- Job: one of two upper frame members of a motorised building-kit car. It carries three cross shafts and ties the frame together.
- Datum: the member's middle, on its underside.
- Shafts and a pin cross it 5.8 mm up: at 48 and 24 mm ahead, and at 16 and 32 mm behind. All need the system's 4.9 mm hole with a 6.2 × 0.8 mm recess on both sides.
- Below, it sits on studded plates from 24 to 56 mm ahead. Behind, they run from 24 to 56 mm under one of the two members and from 16 to 48 mm under the other. Studs are on an 8 mm pitch and fit 4.8 mm sockets.
- On top, 9.6 mm up, a motor's foot can bear from 54.7 mm behind the middle rearward.
- Room: an 8 mm wide lane; a turning hub starts 56.1 mm ahead.
- Load: 10 N down through the front shaft when a hand presses the middle of the roof's front edge.
- Children reuse it in other models, so every grid position should be usable.
- 200,000 a year.

The supports reach 56 mm each way, so the beam covers 14 grid cells. At 111.8 mm it stands 0.1 mm inside its cells at each end and clears the turning hub by 0.2 mm.

I mould it in ABS, which holds a stud's grip steadily. It is hollow from below, with 1.5 mm side walls and a 1.2 mm deck, so no thick section sinks. The hollow is 4.8 mm wide and grips the studs directly, and 3.2 mm posts between them hold them lengthwise.

Only four holes are needed here, but all 13 are there for other models. Each runs through a 6.9 mm tube across the hollow, so a shaft bears on more than two thin walls. Two side slides form the holes, and only the ends and the upper hollow need draft.

Fourteen hollow studs, 4.83 mm wide and 1.7 mm high, stand on top. The front hole lies directly over its supporting plates, so the 10 N hardly bends the beam.

CAD program (build123d, mm):

```python
"""Beam 14."""

from math import radians, tan
from build123d import *

PITCH = 8
GAP = 0.1  # each piece stands this far inside its grid cell
BEAM_H = 9.6
PLATE_H = 3.2
WALL = 1.5
DECK = 1.2
DRAFT = 0.5  # upright walls lean in by this angle
STUD_H = 1.7
STUD_BORE = 3
SOCKET = 4.8  # the system's stud socket
STUD_D = 4.83  # the system's stud, as tight in its socket as a hand can press and part
SOCKET_H = PLATE_H - DECK
HOLE_D = 4.9  # the system's pin and axle hole
HOLE_Z = 5.8
HOLE_BOSS_D = 6.9
RECESS_D = 6.2
RECESS_H = 0.8
UNIT = PITCH - 2 * GAP


def grid(studs):
    return studs * PITCH - 2 * GAP


studs = 14

length, rise = grid(studs), BEAM_H - HOLE_Z
with BuildSketch() as boss_neck:
    foot, head = HOLE_BOSS_D / 2, HOLE_BOSS_D / 2 + rise * tan(radians(2 * DRAFT))
    Polygon((-foot, 0), (foot, 0), (head, rise), (-head, rise), align=None)
with BuildPart() as part:
    with BuildSketch(Plane.XZ):
        Trapezoid(length, BEAM_H, 90 - DRAFT, align=(Align.CENTER, Align.MIN))
    extrude(amount=UNIT / 2, both=True)
    with BuildPart(mode=Mode.SUBTRACT):
        with BuildSketch():
            Rectangle(length - 2 * WALL, SOCKET)
        extrude(amount=SOCKET_H)
        with BuildSketch(Plane.XY.offset(SOCKET_H)):
            Rectangle(length - 2 * WALL, SOCKET)
        extrude(amount=BEAM_H - DECK - SOCKET_H, taper=DRAFT)
        with BuildSketch(Plane.XZ):
            with Locations((0, HOLE_Z)), GridLocations(PITCH, 0, studs - 1, 1):
                Circle(HOLE_BOSS_D / 2)
                add(boss_neck.sketch)
        extrude(amount=UNIT / 2, both=True, mode=Mode.SUBTRACT)
        with BuildSketch():
            with GridLocations(PITCH, 0, studs - 1, 1):
                Circle((PITCH - SOCKET) / 2)
        extrude(amount=HOLE_Z, mode=Mode.SUBTRACT)
    with BuildSketch(Plane.XY.offset(BEAM_H)):
        with GridLocations(PITCH, 0, studs, 1):
            Circle(STUD_D / 2)
            Circle(STUD_BORE / 2, mode=Mode.SUBTRACT)
    extrude(amount=STUD_H)
    with Locations(*(Plane((0, side * UNIT / 2, HOLE_Z), (1, 0, 0), (0, side, 0)) for side in (-1, 1))), GridLocations(PITCH, 0, studs - 1, 1):
        CounterBoreHole(HOLE_D / 2, RECESS_D / 2, RECESS_H, UNIT / 2)

result = part.part
```
